The rear half of a figure's control box: it holds the battery and the circuit board.

Datum: the middle of the seam; x across, y up, z back.
- Lid: 62 x 128 mm outside, corner radius 6. Its screw towers meet you at (±23.5, ±56), z = 8, each with a 5.2 mm socket 1 mm deep for 2.2 mm screws.
- Cells: three AA side by side, axes along y, pitch 15, centred at y = 21, z = 12.3; up to 14.5 mm across, 50.5 long.
- Contacts: 0.3 mm spring strip with 2 mm holes, at y = 42.15 and -0.15. Pairs are 15 apart about x = -7.5 (top) and 7.5 (bottom), and 7 apart about x = 15 (top) and -15 (bottom). Each leaf presses with 6 N.
- Door: closes at z = 20; M2.5 screws at (0, 54) and (0, -12), opened often.
- Board: 50 x 34 mm, centred at y = -34, rear face z = 11.1, holes at x = ±20.5. From behind, reach plugs at (0, -22), 23 x 5 mm; a switch at (0, -46); a microphone at (-15, -45).

Cloth hangs at z = 27. 20,000 a year.

The cells must come out from behind without exposing the board. So the battery bay is a well sunk into the rear face, 46 x 57 mm, its floor at z = 3. The cavity half of the mould forms it, with no slides.

ABS is stiff at a 1.2 mm wall, and its studs melt cleanly over the contacts. Eight studs of 1.85 mm hold the four strips. Under each end contact a hole lets the supply lead through.

Two cross ribs, 26 mm apart and hollowed to 14.5 mm, cradle the cells, so they don't rest on the floor.

The door is opened often, and threads cut in plastic would wear. Its bosses take brass M2.5 inserts in 3.5 mm holes. Lid and board are rarely opened and use tapping screws in cored bosses. The four lid bosses are slim enough to enter the towers, which lines up the halves.

A 27 x 8 mm window reaches the plugs; a slot and a 2.4 mm hole serve switch and microphone. Rear edges are rounded by 2 mm, kind to the cloth.

The model, in CadQuery:

```python
"""Box case."""

import math
import cadquery as cq

RIB = 1.2
DRAFT = 1
SCREW_PILOT = 1.8
SCREW_BOSS = 5
BOX_W = 62
BOX_L = 128
BOX_R = 6
BOX_WALL = 1.2
CASE_H = 20
BOX_EDGE_R, BOX_CORNER_R = 2, BOX_WALL / 2  # outside, round the rear face; inside, at bay and bosses
BOX_SCREWS = [(x, y) for x in (-23.5, 23.5) for y in (-56, 56)]
BOX_JOINT_Z = 8
CELL_D, CELL_L, CELL_PITCH = 14.3, 50.3, 15  # IEC LR6
BAY_W, BAY_L, BAY_Y, BAY_FLOOR, CELL_Z = 46, 57, 21, 3, 12.3
DOOR_SCREWS = 66
DOOR_THREAD = 2.5
INSERT_L = 4
INSERT_D = DOOR_THREAD + 1  # the heat-set insert's standard hole; its knurls, which melt into the wall, aren't drawn
CONTACT_T = 0.3
CONTACT_PEG_Y = 4
END_CONTACT_PEGS = 7
STUD_D, STUD_HEAD = 1.85, (3.4, 0.8)
BOARD_T = 1.6
BOARD_Y = -34
BOARD_Z = 9.5
BOARD_SCREWS = 41
SWITCH_AT = (0, -12)
SWITCH_KNOB = (2, 2, 6.5)
SWITCH_TRAVEL = 2
MIC_AT = (-15, -11)
PH, XH = (2, (3.9, 4.5, 6), 8), (2.5, (4.9, 5.75, 7), 9.8)  # JST series: pitch; the socket's length beyond its end poles, its width and height; height with the plug
SOCKETS = {  # x, y, series, poles; the cells' plug is of a series of its own, and fits no other socket
    "cells": (-17, 12, XH, 2), "speaker": (17, 12, PH, 2), "right eye": (-8.2, 12, PH, 2), "left eye": (8.2, 12, PH, 2), "motor": (0, 12, PH, 3)}
PLUG_WINDOW = (27, 8)
GRILLE_HOLE = 2.4


def pegs(places, d, z0, z1, draft=0):
    """Rounds along z that have the diameter d at z0."""
    height = abs(z1 - z0)
    start, way = cq.Vector(0, 0, z0), cq.Vector(0, 0, math.copysign(1, z1 - z0))
    if draft:
        peg = cq.Solid.makeCone(d / 2, d / 2 - height * math.tan(math.radians(draft)), height, start, way)
    else:
        peg = cq.Solid.makeCylinder(d / 2, height, start, way)
    return cq.Workplane("XY").pushPoints(places).eachpoint(lambda loc: peg.moved(loc))


def pilots(places, mouth, end):
    """Cored holes for tapping screws."""
    return pegs(places, SCREW_PILOT, mouth, end, DRAFT / 2)


def outline(x, y, r):
    """A rounded rectangle."""
    return cq.Sketch().rect(x, y).vertices().fillet(r)


def tub(sketch, height, r):
    """A drawn body whose far end is rounded all along its edge."""
    return (
        cq.Workplane("XY")
        .placeSketch(sketch)
        .extrude(height, taper=DRAFT)
        .faces(">Z")
        .edges()
        .fillet(r)
    )


def rib(y):
    """A rib across the bay, hollowed for the cells."""
    cells = (
        cq.Workplane("XZ", origin=(0, y, CELL_Z))
        .pushPoints([(x, 0) for x in CELL_XS])
        .circle((CELL_D + 0.2) / 2)
        .extrude(2, both=True)
    )
    return (
        cq.Workplane("XY", origin=(0, y, BAY_FLOOR))
        .rect(BAY_W + 0.6, RIB + 0.2)
        .extrude(CELL_Z - 3 - BAY_FLOOR, taper=DRAFT / 2)
        .cut(cells)
    )


def span(size, middle=0):
    return middle - size / 2, middle + size / 2


CELL_XS = (-CELL_PITCH, 0, CELL_PITCH)
BRIDGES, END_CONTACTS = [(-CELL_PITCH / 2, 1), (CELL_PITCH / 2, -1)], [(-CELL_PITCH, -1), (CELL_PITCH, 1)]
DOOR_SCREW_PLACES = [(0, y) for y in span(DOOR_SCREWS, BAY_Y)]
BOARD_SCREW_PLACES = [(x, BOARD_Y) for x in span(BOARD_SCREWS)]


def box_body(height, inset):
    return tub(outline(BOX_W - 2 * inset, BOX_L - 2 * inset, BOX_R - inset), height - inset, BOX_EDGE_R - inset)


def bay(grown=0):
    """For three IEC LR6 cells."""
    body = tub(outline(BAY_W + 2 * grown, BAY_L + 2 * grown, 1 + grown), CASE_H - BAY_FLOOR + grown, BOX_CORNER_R + grown)
    return body.mirror("XY").translate((0, BAY_Y, CASE_H))


def insert_holes():
    return pegs(DOOR_SCREW_PLACES, INSERT_D, CASE_H, CASE_H - INSERT_L - 2)


def peg_y(end):
    return BAY_Y + end * (CELL_L / 2 - CONTACT_PEG_Y)


under = CASE_H - BOX_WALL
case = (
    box_body(CASE_H, 0)
    .cut(box_body(CASE_H, BOX_WALL))
    .union(bay(BOX_WALL))
    .union(pegs(BOX_SCREWS, SCREW_BOSS + 0.3, under, BOX_JOINT_Z, DRAFT))
    .union(pegs(BOARD_SCREW_PLACES, SCREW_BOSS + 0.3, under, BOARD_Z + BOARD_T, DRAFT))
)

# the edges round all that stands on the rear wall's inside
floor = case.faces("|Z").faces(">Z[-2]").val()
roots = [edge for wire in floor.innerWires() for edge in wire.Edges()]
case = case.newObject(roots).fillet(BOX_CORNER_R)

case = (
    case
    .union(pegs(DOOR_SCREW_PLACES, 2 * INSERT_D + 0.2, under, CASE_H - INSERT_L - 2 - BOX_WALL, DRAFT))
    .cut(bay())
)
for y in span(26, BAY_Y):
    case = case.union(rib(y))

# the contacts' studs as after assembly, with their heads melted down
studs = [(x + dx, peg_y(end)) for places, pitch in ((BRIDGES, CELL_PITCH), (END_CONTACTS, END_CONTACT_PEGS)) for x, end in places for dx in span(pitch)]
(head_d, head_h), top = STUD_HEAD, BAY_FLOOR + CONTACT_T
case = (
    case
    .union(pegs(studs, STUD_D, BAY_FLOOR, top))
    .union(pegs(studs, head_d, top, top + head_h, 30))
    .cut(pegs([(x, peg_y(end)) for x, end in END_CONTACTS], 2.6, BAY_FLOOR, 0))
    .cut(pilots(BOX_SCREWS, BOX_JOINT_Z, under))
    .cut(pilots(BOARD_SCREW_PLACES, BOARD_Z + BOARD_T, under))
    .cut(insert_holes())
)

plug_window = (
    cq.Workplane("XY", origin=(0, BOARD_Y + SOCKETS["motor"][1], under))
    .placeSketch(outline(*PLUG_WINDOW, 1))
    .extrude(BOX_WALL)
)
switch_slot = (
    cq.Workplane("XY", origin=(SWITCH_AT[0], BOARD_Y + SWITCH_AT[1], under))
    .rect(SWITCH_KNOB[0] + SWITCH_TRAVEL + 1, SWITCH_KNOB[1] + 0.8)
    .extrude(BOX_WALL)
)
case = (
    case
    .cut(plug_window)
    .cut(switch_slot)
    .cut(pegs([(MIC_AT[0], BOARD_Y + MIC_AT[1])], GRILLE_HOLE, under, CASE_H))
)

result = case
```
